- The stator of a vane motor: 22,000 rpm, oiled air at 6.3 bar. Datum: front face and axis; angles clockwise seen from the rear, from the line where rotor and bore nearly touch.
- Rotor: on the axis, 23 mm in diameter, 33.92 long, with 0.04 end gaps. Four vanes, 8 mm high at mid-length, should keep half that height in the slots there.
- Fits and bearings can shift the rotor toward the bore by about 0.05.
- Housing: bore 36.5 at the front; from 16 back, a socket of 34.03.
- Air arrives at the rear face, 13 off the axis, from 22° to 62°, and must enter at both ends. Spent air leaves rearward between 205° and 322°.
- Leak air crosses lengthwise in a 3 mm way, 14.3 off the axis at 343°.
- Dowels at 0°: front 2 mm at radius 15.2, 3.5 deep; rear 2.5 mm at 14.3, 4.5 deep.
- 400 a year.

Half a vane may stand out, about 4 mm. A 27 mm bore set 1.94 mm off the axis gives 3.94 mm on the wide side and 0.06 mm at the sealing line, just more than the parts are likely to shift.

The offset leaves 5.4 mm of wall on one side and 1.6 mm on the other. The thick side carries the air: two 3 mm holes run lengthwise and join a 4 mm deep pocket at each end. Ten radial holes, the first just past the widest gap, let spent air into an outer channel that leads to the rear. The channel's floor follows the bore and keeps 1.5 mm of wall.

The body is 34 mm for the socket, with a 36.47 mm collar in front for the housing's bore. It is turned, then bored and ported on the mill. The vanes scrub the bore at 31 m/s, so 16MnCr5 is case-hardened to 60 HRC, and bore, seats and ends are ground.

The part in CadQuery (millimetres):

```python
"""Cylinder."""

import math
import cadquery as cq

EDGE = 0.3  # broken edge
QUENCH_R = 0.5  # inside corners of the hardened cylinder
SLIP = 0.03  # play of a located piece
BARREL_BORE = 36.5
ROTOR_D = 23
SEALING_GAP = 2 * SLIP  # outlasts the play of plates and cylinder
CYLINDER_D, CYLINDER_BORE, CYLINDER_L, CYLINDER_COLLAR_L = 34, 27, 34, 5.5
ECCENTRICITY = (CYLINDER_BORE - ROTOR_D) / 2 - SEALING_GAP
FEED_HOLE_D, FEED_HOLE_R, FEED_HOLE_ANGLES = 3, 14.4, (24, 42)  # carry air to the front pocket
FEED_POCKET, FEED_POCKET_W, FEED_POCKET_DEPTH = (13.5, 22, 62), 5, 4  # radius and motor angles
VENT_D = 3
VENT_R = 14.3
VENT_ANGLE = 343
EXHAUST_HOLES = [(5, 202, (9, 16)), (5, 235, (12, 19, 26)), (5, 270, (9, 16, 23)), (3, 315, (13, 21))]  # diameter, motor angle, z
CHANNEL_R, CHANNEL_W, CHANNEL_FROM, CHANNEL_TO = 15, 10, 205, 322  # leads spent air to the rear
FRONT_DOWEL = (2, 18, 15.2, 3.5)  # diameter, length, radius (1.5 d inside the rim), length in the cylinder
REAR_DOWEL = (2.5, 18, 14.3, 4.5)  # likewise, but 2.7 inside the rim; pressed into the rear plate
DOWEL_PLAY, DOWEL_END_ROOM = 0.1, 0.3
STACK_D = BARREL_BORE - SLIP
BORE_CENTRE = (-ECCENTRICITY, 0)


def tan(degrees):
    return math.tan(math.radians(degrees))


def polar(r, clock, centre=(0, 0)):
    return (centre[0] + r * math.cos(math.radians(clock)), centre[1] - r * math.sin(math.radians(clock)))


def point_length(d, angle=118):
    """Length of a drill's point."""
    return d / 2 / tan(angle / 2)


def turned(points):
    """The solid of revolution about Z of a half section, given as (radius, z)."""
    return cq.Workplane("XZ").polyline(points).close().revolve(360, (0, 0), (0, 1))


def kidney(r, start, end, width, z, centre=(0, 0)):
    """A curved slot between two clock angles."""
    inner, outer, middle = r - width / 2, r + width / 2, (start + end) / 2
    return (
        cq.Workplane("XY", origin=(0, 0, z))
        .moveTo(*polar(outer, start, centre))
        .threePointArc(polar(outer, middle, centre), polar(outer, end, centre))
        .threePointArc(polar(width / 2, end + 90, polar(r, end, centre)), polar(inner, end, centre))
        .threePointArc(polar(inner, middle, centre), polar(inner, start, centre))
        .threePointArc(polar(width / 2, start - 90, polar(r, start, centre)), polar(outer, start, centre))
        .close()
    )


def channel(z):
    """The exhaust channel, whose floor follows the cylinder's bore."""
    return kidney(CHANNEL_R + CHANNEL_W / 2, CHANNEL_FROM, CHANNEL_TO, CHANNEL_W, z, BORE_CENTRE)


def rounded_pocket(outline, height):
    """The room that a bull-nosed cutter leaves, with a rounded floor at either end."""
    return outline.extrude(height).edges("%CIRCLE").fillet(QUENCH_R)


def drilled(d, depth):
    """A drilled hole with its point, down from z = 0."""
    return turned([(0, 0), (d / 2, 0), (d / 2, -depth), (0, -depth - point_length(d))])


def lead_in(d, size=EDGE, angle=90):
    """The countersink at the mouth of a hole, down from z = 0."""
    depth = size / tan(angle / 2)
    return turned([(0, 0), (d / 2 + size, 0), (d / 2, -depth), (0, -depth)])


VENT = polar(VENT_R, VENT_ANGLE)
CYLINDER_OUTSIDE = [
    (STACK_D / 2 - EDGE, 0),
    (STACK_D / 2, EDGE),
    (STACK_D / 2, CYLINDER_COLLAR_L - (STACK_D - CYLINDER_D) / 2),
    (CYLINDER_D / 2, CYLINDER_COLLAR_L),
    (CYLINDER_D / 2, CYLINDER_L - EDGE),
    (CYLINDER_D / 2 - EDGE, CYLINDER_L),
]

cylinder = turned([(0, 0), *CYLINDER_OUTSIDE, (0, CYLINDER_L)])
cylinder = cylinder.cut(cq.Workplane("XY").pushPoints([BORE_CENTRE]).circle(CYLINDER_BORE / 2).extrude(CYLINDER_L))
cylinder = cylinder.cut(
    cq.Workplane("XY")
    .pushPoints([polar(FEED_HOLE_R, angle) for angle in FEED_HOLE_ANGLES])
    .circle(FEED_HOLE_D / 2)
    .extrude(CYLINDER_L)
)
cylinder = cylinder.cut(cq.Workplane("XY").pushPoints([VENT]).circle(VENT_D / 2).extrude(CYLINDER_L))

for z in (-FEED_POCKET_DEPTH, CYLINDER_L - FEED_POCKET_DEPTH):
    cylinder = cylinder.cut(rounded_pocket(kidney(*FEED_POCKET, FEED_POCKET_W, z), 2 * FEED_POCKET_DEPTH))
cylinder = cylinder.cut(rounded_pocket(channel(CYLINDER_COLLAR_L), CYLINDER_L))

for d, angle, rows in EXHAUST_HOLES:
    outward = cq.Plane(origin=(*BORE_CENTRE, 0), xDir=(0, 0, 1), normal=(*polar(1, angle), 0))
    cylinder = cylinder.cut(
        cq.Workplane(outward).pushPoints([(z, 0) for z in rows]).circle(d / 2).extrude(CYLINDER_D)
    )

for (d, _, r, depth), z, tilt in ((FRONT_DOWEL, 0, 180), (REAR_DOWEL, CYLINDER_L, 0)):
    hole = drilled(d + DOWEL_PLAY, depth + DOWEL_END_ROOM)
    cylinder = cylinder.cut(hole.rotate((0, 0, 0), (1, 0, 0), tilt).translate((r, 0, z)))
cylinder = cylinder.cut(lead_in(REAR_DOWEL[0] + DOWEL_PLAY).translate((REAR_DOWEL[2], 0, CYLINDER_L)))

result = cylinder
```
